This cover closes the top of a robotic mower's floating PP shell, and rests the shell on its posts. Zero is on the ground under the drive axle, x to the rear. The shell's recess runs from x = -434 to 131 mm, is up to 326 mm wide, and has a ledge 4.6 mm below the outer surface. Screw wells, their floors 15 mm below that surface, stand in it at (-405, ±73), (-339, ±120), (-206, ±126), (-76, ±153), (73, ±141) and (119, ±53), for 2.9 mm screws from below. Rubber sockets for 17 mm bores sit at (-275, ±106), 189 mm up, and (88, ±100), 225 mm up. A fixed dome and console stand through the middle, from x = -407 to 70 and up to 142 mm wide; the shell moves 5 mm fore and aft round them, and its nose swings 4.5 mm to each side. One post may take 50 N in a bump, in full sun; 20,000 a year.

I mould the panel in PP like the shell. Over 565 mm and 40 degrees PP grows by about 2.5 mm, and a panel of the same plastic moves with the shell and doesn't strain the screws.

The skin is 4 mm thick measured upright, which leaves 2.6 mm square to its face on the steep nose, and it is curved, which stiffens it. Twelve bosses stand on the floors of the wells and take the screws from below, so none show. They carry the panel 0.6 mm above the ledge, and its height doesn't depend on how flat that long ledge comes out.

The rim is set back 1.1 mm from the recess's edge all round, which leaves at least 0.8 mm at its foot, where the shell's wall leans in. A setback of 1.2% of the panel's width would do at the broad sides, but at the narrow nose it would clear the recess by only 0.24 mm at the top and 0.05 mm at the foot, and two PP mouldings of this length differ by more.

Four round bosses, 21 mm outside and 17 mm inside, hang down to the given heights and hold the rubber sockets. A bump goes through them into the skin.

The opening follows dome and console, just outside the 5 mm of travel. A lip 8 mm deep runs round it; it stiffens the free edge and hides the gap behind it.

The part in CadQuery (millimetres):

```python
"""Top panel."""

import math
import cadquery as cq

SIDES = (-1, 1)  # left, right
STATIONS = [
    (-452, 0, -449, 0, 162, -434, 0, 173, -414, 0, 192, 90, 7),
    (-445, 46, -442, 43, 163, -427, 42, 175, -411, 22, 194, 90, 7),
    (-427, 89, -423, 85, 166, -407, 80, 179, -398, 41, 198, 91, 7),
    (-399, 127, -394, 121, 171, -377, 109, 185, -371, 57, 202, 92, 7),
    (-363, 160, -357, 150, 176, -339, 128, 190, -337, 68, 207, 93, 7),
    (-317, 182, -314, 165, 180, -295, 134, 194, -297, 75, 211, 80, 3.5),
    (-266, 189, -267, 167, 180, -249, 133, 197, -254, 77, 215, 57, 2.5),
    (-219, 191, -222, 169, 177, -205, 134, 200, -211, 76, 219, 54, 2.5),
    (-180, 198, -185, 176, 174, -167, 143, 204, -172, 72, 223, 54, 2.5),
    (-148, 208, -155, 188, 175, -136, 157, 213, -138, 68, 226, 54, 2),
    (-121, 214, -129, 196, 197, -108, 163, 231, -109, 65, 229, 58, 1.5),
    (-91, 216, -96, 197, 225, -76, 161, 249, -79, 63, 232, 70, 1.5),
    (-50, 216, -54, 195, 245, -40, 156, 259, -47, 62, 235, 86, 1.5),
    (-2, 216, -4, 193, 253, 0, 152, 262, -16, 62, 238, 102, 2),
    (46, 218, 43, 192, 249, 40, 151, 258, 14, 61, 240, 116, 2),
    (92, 222, 86, 191, 240, 76, 149, 252, 38, 60, 242, 125, 2.5),
    (134, 220, 124, 182, 236, 105, 144, 248, 57, 56, 243, 128, 3),
    (162, 196, 151, 160, 234, 125, 129, 246, 68, 48, 243, 122, 4.5),
    (171, 156, 160, 130, 232, 131, 106, 243, 74, 38, 244, 117, 5),
    (172, 112, 161, 99, 230, 130, 82, 241, 76, 28, 244, 116, 5),
    (172, 75, 160, 69, 231, 126, 58, 242, 77, 19, 244, 116, 5),
    (172, 37, 158, 36, 235, 122, 30, 244, 77, 9, 244, 116, 5),
    (172, 0, 157, 0, 236, 121, 0, 245, 77, 0, 244, 116, 5),
]
PANEL_T, PANEL_LIP = 4, 8
RIM_GAP = 1.1  # from the recess's edge to the panel's rim, in plan; the recess's wall leans in by up to 0.3
PANEL_SCREWS, WELL_DEPTH = (2, 4, 7, 11, 15, 20), 15  # stations
POSTS = [(-275, 106, 157), (88, 100, 193)]  # x, y, height of the post's foot
SOCKET_D = 17
SOCKET_Z = 32
MID = (2.3, 3.2, 6)


def lean(height, angle):
    return height * math.tan(math.radians(angle))


def peg(x, y, z0, z1, d, draft):
    """A round boss or hole, d across at z0, that narrows toward z1 (or widens, with a negative draft)."""
    return cq.Solid.makeCone(d / 2, d / 2 - lean(z1 - z0, draft), z1 - z0, cq.Vector(x, y, z0))


def mirrored(spots):
    return [(x, s * y, *rest) for x, y, *rest in spots for s in (SIDES if y else (1,))]


def along(ring, k):
    """The direction of a ring at station k."""
    flip = lambda p: cq.Vector(p.x, -p.y, p.z)
    return ((ring[k + 1] if k + 1 < len(ring) else flip(ring[-2])) - (ring[k - 1] if k else flip(ring[1]))) * 0.5


def outward(ring, k):
    return cq.Vector(-along(ring, k).y, along(ring, k).x, 0).normalized()


def shifted(ring, out=0.0, up=0.0, z=None):
    """The ring moved outward in plan, and up or to the level z."""
    return [p + outward(ring, k) * out + cq.Vector(0, 0, up if z is None else z - p.z) for k, p in enumerate(ring)]


def ring_edge(ring):
    last = len(ring) - 1
    return cq.Edge.makeSpline(ring, tangents=[along(ring, 0), along(ring, last)], parameters=list(range(last + 1)), scale=False)


def band_face(band):
    """The face through a band of rings."""
    edges = [ring_edge(r) for r in band]
    if len(edges) == 2:
        return cq.Face.makeRuledSurface(*edges)
    return cq.Solid.makeLoft([cq.Wire.assembleEdges([e]) for e in edges]).Faces()[0]


def skin(bands, closed=False):
    """A solid through bands of rings, with its mirror image; bands that don't meet are bridged. If it isn't closed, its first and last ring are flat."""
    bridges = [[a[-1], b[0]] for a, b in zip(bands, bands[1:] + bands[:1] * closed) if a[-1] is not b[0]]
    sides = []
    for turn in (1, -1):
        faces = [band_face(band[::turn]) for band in bands + bridges]
        faces += [f.mirror("XZ") for f in faces]
        if not closed:
            ends = (ring_edge(bands[0][0]), ring_edge(bands[-1][-1]))
            faces += [cq.Face.makeFromWires(cq.Wire.assembleEdges([e, e.mirror("XZ")])) for e in ends]
        sides.append(faces)
    tries = (cq.Solid.makeSolid(cq.Shell.makeShell(side[k:] + side[:k])) for k in range(len(sides[0])) for side in sides)  # if it comes out inside out, it is sewn anew, with its faces turned over or in another order
    return next(solid for solid in tries if solid.Volume() > 0)


def backward(bands):
    return [band[::-1] for band in bands[::-1]]


PANEL_EDGE, OPENING = ([cq.Vector(*s[i:i + 3]) for s in STATIONS] for i in (5, 8))


def panel_ring(t):
    """The top panel's face, from its edge (0) to the opening (1): crowned at the nose, saddled between the arches."""
    def point(e, o):
        crown = min(max((o.z - e.z) / 2.4, 1.5), 8)
        z = (1 - t) ** 3 * e.z + 3 * (1 - t) ** 2 * t * (e.z + crown) + 3 * (1 - t) * t * t * (o.z - 3) + t ** 3 * o.z
        return cq.Vector(e.x + (o.x - e.x) * t, e.y + (o.y - e.y) * t, z)
    return [point(e, o) for e, o in zip(PANEL_EDGE, OPENING)]


def under_panel(width, drop):
    """A ring that lies width inside the panel's edge and drop under its face."""
    shares = [min(width / (o - e).Length, 0.5) for e, o in zip(PANEL_EDGE, OPENING)]
    return [panel_ring(t)[k] - cq.Vector(0, 0, drop) for k, t in enumerate(shares)]


def panel_screws():
    """x, y, the panel's face and the floor of the well in the ledge."""
    ring = under_panel(8.5, 0)
    return mirrored([(round(p.x), round(p.y), p.z, round(p.z - WELL_DEPTH)) for p in (ring[k] for k in PANEL_SCREWS)])


def panel_rim():
    """The outer edge of the panel's face, RIM_GAP inside the recess's edge."""
    shares = [RIM_GAP / (e - o).dot(outward(PANEL_EDGE, k)) for k, (e, o) in enumerate(zip(PANEL_EDGE, OPENING))]
    return [panel_ring(t)[k] for k, t in enumerate(shares)]


def panel_bands(depth):
    rings = [panel_rim(), *(panel_ring(t) for t in (0.25, 0.5, 0.74, 0.95))]
    return [[shifted(ring, up=-depth) for ring in rings]]


def under_top_panel(depth):
    """The room under the top panel, up to depth beneath its face."""
    face = panel_bands(depth)[0]
    return skin([[shifted(face[0], 1, z=150), face[0]], face, [face[-1], shifted(face[-1], -1, z=170)]])


def panel_sides():
    """The bands of the top panel's face and of its back, each from the rim to the foot of the lip."""
    (face,), (back,) = panel_bands(0), panel_bands(PANEL_T)
    lip, foot = [face[-1], shifted(OPENING, 0.9, -0.9), shifted(OPENING, 0, -3)], shifted(OPENING, -0.2, -PANEL_LIP)
    return [face, lip, [lip[-1], foot]], [[*back[:-1], shifted(OPENING, 3.4, -PANEL_T - 0.4)], [shifted(OPENING, 2.4, -PANEL_LIP), foot]]


def panel_bosses():
    """For the panel's screws and the posts' rubber sockets."""
    bosses = [peg(x, y, floor, top + 4, MID[2], -0.5).cut(peg(x, y, floor, top - PANEL_T - 1, MID[0], 0.5)) for x, y, top, floor in panel_screws()]
    return bosses + [peg(x, y, z + SOCKET_Z, z + 62, SOCKET_D + 4, -0.5).cut(peg(x, y, z + SOCKET_Z, z + 63, SOCKET_D, 0.5)) for x, y, z in mirrored(POSTS)]


def make_top_panel():
    face, back = panel_sides()
    room = cq.Workplane(obj=under_top_panel(PANEL_T / 2))
    bosses = cq.Workplane(obj=cq.Compound.makeCompound(panel_bosses())).intersect(room)
    return cq.Workplane(obj=skin(face + backward(back), closed=True)).union(bosses)


result = make_top_panel()
```
